- A cast robot forearm has a service window through which the wrist's leads are reached. This part closes it.
- Datum: the forearm's axis; x runs toward the wrist, and depth is measured from the axis.
- Rim: flat, at depth 48 mm. The window is about 240 × 67 mm, centred at x 530.
- Threads in the rim: six M4, 10 mm deep, at x 420, 535 and 650, 46 mm either side of the centre line.
- Elbow end: the casting's shoulder slopes from x 375 at depth 48 to x 340 at depth 110. Its skin there is about 128 mm wide at the axis and 80 mm deep.
- Wrist end: a flat face at x 690. The wrist's own cover behind it is 123 mm wide and 105 mm deep, with corners of 4 mm radius.
- A loose hose pack rubs along the forearm, which turns 400°, so the skin should run on without steps.
- Twelve are needed a year, for a workshop with spatter and dust.

The skin has to run from the casting's shape to the wrist's, so the cover is a curved shell. It deepens from about 80 mm near the elbow to 101 mm shortly before the wrist, and up to there stays about 121 mm wide at its rim.

If that curve simply ran on to the end, the wrist's cover would stand 3 mm proud of it on the flat and about 14 mm at the corners, where the hose pack can catch. So the last 30 mm swell to that cover's outline: 123 mm wide and 105 mm deep, with 4 mm corners. At the very end the rim stands about 0.7 mm proud of the casting on either side.

Such a surface costs nothing extra in powder printing, and PA12 withstands the rubbing. For twelve a year neither a mould nor a casting pattern is worth making.

The shell is 3 mm thick over the window, with solid ends. It stops 1.3 mm short of the sloping shoulder and 1 mm short of the wrist, so variation in the casting doesn't keep it off its rim.

Screws through the full depth would be up to about 60 mm long. Instead, 9 mm wells lead down to seats 22 mm above the rim, where M4 × 30 screws reach 8 mm into the casting. The wells stand in posts that merge with the side walls.

CAD program (CadQuery, mm):

```python
"""Forearm cover. The forearm's axis is the x axis, and depth runs along -z."""

import math
import cadquery as cq

CLEAR = {3: 3.4, 4: 4.5, 5: 5.5, 6: 6.6, 8: 9, 10: 11, 12: 13.5, 16: 17.5, 20: 22}
FOREARM = 890
WRIST_BACK = 200
FOREARM_FRONT = FOREARM - WRIST_BACK
FOREARM_SEAM = -48
FOREARM_ROWS = [(265, -66, 66, -66, 66, 2.2, 0), (305, -66, 66, -70, 68, 2.6, 0), (385, -63, 63, -88, 72, 4.5, 0), (540, -62, 62, -98, 74, 6, 0), (700, -62, 62, -102, 76, 6, 0)]
FOREARM_COVER_SCREWS = [(x, y) for x in (420, 535, 650) for y in (-46, 46)]


def section(x, y0, y1, z0, z1, n, mid, slope):
    """The outline across X at x: y0 to y1 wide at height mid, z0 to z1 high. n: 2 an ellipse, 3 full, 6 nearly square. Both halves lean in from mid by slope, the draft."""
    y, half, edges = (y0 + y1) / 2, (y1 - y0) / 2, []
    for high in (z1 - mid, z0 - mid):
        lean = min(slope * abs(high), 0.6 * half)
        turns = [k * math.pi / 400 for k in range(401)]
        rise = [abs(math.sin(t)) ** (2 / n) if 0 < k < 400 else 0 for k, t in enumerate(turns)]
        fine = [cq.Vector(x, y + (half - lean * r) * math.copysign(abs(math.cos(t)) ** (2 / n), math.cos(t)), mid + high * r) for t, r in zip(turns, rise)]
        run = [0]
        for a, b in zip(fine, fine[1:]):
            run.append(run[-1] + (b - a).Length)
        points = [fine[0]]
        for k in range(1, 12):
            s = run[-1] * k / 12
            i = max(j for j, length in enumerate(run) if length <= s)
            points.append(fine[i] + (fine[i + 1] - fine[i]) * ((s - run[i]) / (run[i + 1] - run[i])))
        points.append(fine[-1])
        ways = [cq.Vector(0, -lean, way * high).normalized() * (run[-1] / 12) for way in (1, -1)]
        edges.append(cq.Edge.makeSpline(points, tangents=ways, parameters=list(range(13)), scale=False))
    return cq.Wire.assembleEdges(edges)


def even(rows):
    """Rows at even steps, on curves that pass through the given ones and never overshoot them: a loft through uneven sections bulges."""
    steps = [math.hypot(b[0] - a[0], max(abs(v - u) for u, v in zip(a[1:5], b[1:5]))) for a, b in zip(rows, rows[1:])]
    rates = [[(v - u) / h for u, v in zip(a, b)] for a, b, h in zip(rows, rows[1:], steps)]
    slopes = [rates[0], *([2 * p * q / (p + q) if p * q > 0 else 0 for p, q in zip(a, b)] for a, b in zip(rates, rates[1:])), rates[-1]]
    out, count = [], min(max(round(sum(steps) / 15), 20), 40)
    for i in range(count):
        s, k = i * sum(steps) / (count - 1), 0
        while k < len(steps) - 1 and s > steps[k]:
            s, k = s - steps[k], k + 1
        t, h = s / steps[k], steps[k]
        out.append([(1 + 2 * t) * (1 - t) ** 2 * a + t * (1 - t) ** 2 * h * p + t * t * (3 - 2 * t) * b + t * t * (t - 1) * h * q for a, b, p, q in zip(rows[k], rows[k + 1], slopes[k], slopes[k + 1])])
    return out


def inset(rows, wall, past=1.0):
    """The rows of the room inside a wall, which runs past both open ends."""
    out = []
    for k, r in enumerate(rows):
        a, b = rows[max(k - 1, 0)], rows[min(k + 1, len(rows) - 1)]
        sides = [r[i] + wall * math.hypot(1, (b[i] - a[i]) / (b[0] - a[0])) * (1 if i % 2 else -1) for i in range(1, 5)]
        out.append((r[0], *sides, *r[5:]))
    out[0] = (out[0][0] - past, *out[0][1:])
    out[-1] = (out[-1][0] + past, *out[-1][1:])
    return out


def body(rows, draft=1.5):
    """A smooth solid along X through rows (x, y0, y1, z0, z1, n, mid), cut square at both ends."""
    rows = even(rows)
    near = [(rows[max(k - 1, 0)], rows[min(k + 1, len(rows) - 1)]) for k in range(len(rows))]
    steep = [min(math.hypot(1, max(abs(b[1] - a[1]), abs(b[2] - a[2])) / (b[0] - a[0])), 4) for a, b in near]
    solid = cq.Solid.makeLoft([section(*r, math.tan(math.radians(draft)) * s) for r, s in zip(rows, steep)])
    return cq.Workplane(obj=solid)


def cover_side(gap=0):
    """The part of the forearm's skin that is a cover, seen from its edge."""
    front = FOREARM_FRONT - 1
    return (
        cq.Workplane("XZ")
        .polyline([(340 + gap, -110), (375 + gap, FOREARM_SEAM), (front, FOREARM_SEAM), (front, -110)])
        .close()
    )


def swell(x, half, depth, radius):
    """The swollen end's outline across X, from above the rim down to that depth."""
    return (
        cq.Workplane("YZ", origin=(x, 0, 0))
        .moveTo(-half, FOREARM_SEAM + 8)
        .lineTo(-half, radius - depth)
        .tangentArcPoint((radius, -radius))
        .lineTo(half - radius, -depth)
        .tangentArcPoint((radius, radius))
        .lineTo(half, FOREARM_SEAM + 8)
        .close()
        .val()
    )


below = cq.Workplane("XY", origin=(0, 0, -120))

pillars = (
    below.pushPoints([(x, y * 1.17) for x, y in FOREARM_COVER_SCREWS])
    .rect(14, 30)
    .extrude(120)
    .edges("|Z")
    .fillet(6)
)
room = (
    body(inset(FOREARM_ROWS, 3))
    .intersect(
        cq.Workplane("XY")
        .box(FOREARM_FRONT - 16 - 385, 180, 120, centered=(False, True, False))
        .translate((385, 0, -120))
    )
    .cut(pillars)
)

# from just under the skin to the outline of the wrist's cover
swollen = cq.Solid.makeLoft([swell(FOREARM_FRONT - 30, 57, 99, 24), swell(FOREARM_FRONT, 61.5, 105, 4)], True)

result = (
    body(FOREARM_ROWS)
    .union(cq.Workplane(obj=swollen))
    .intersect(cover_side(1.5).extrude(90, both=True))
    .cut(room)
    .cut(below.pushPoints(FOREARM_COVER_SCREWS).circle(CLEAR[4] / 2).extrude(120))
    .cut(below.pushPoints(FOREARM_COVER_SCREWS).circle(9 / 2).extrude(120 + FOREARM_SEAM - 22))
)
```
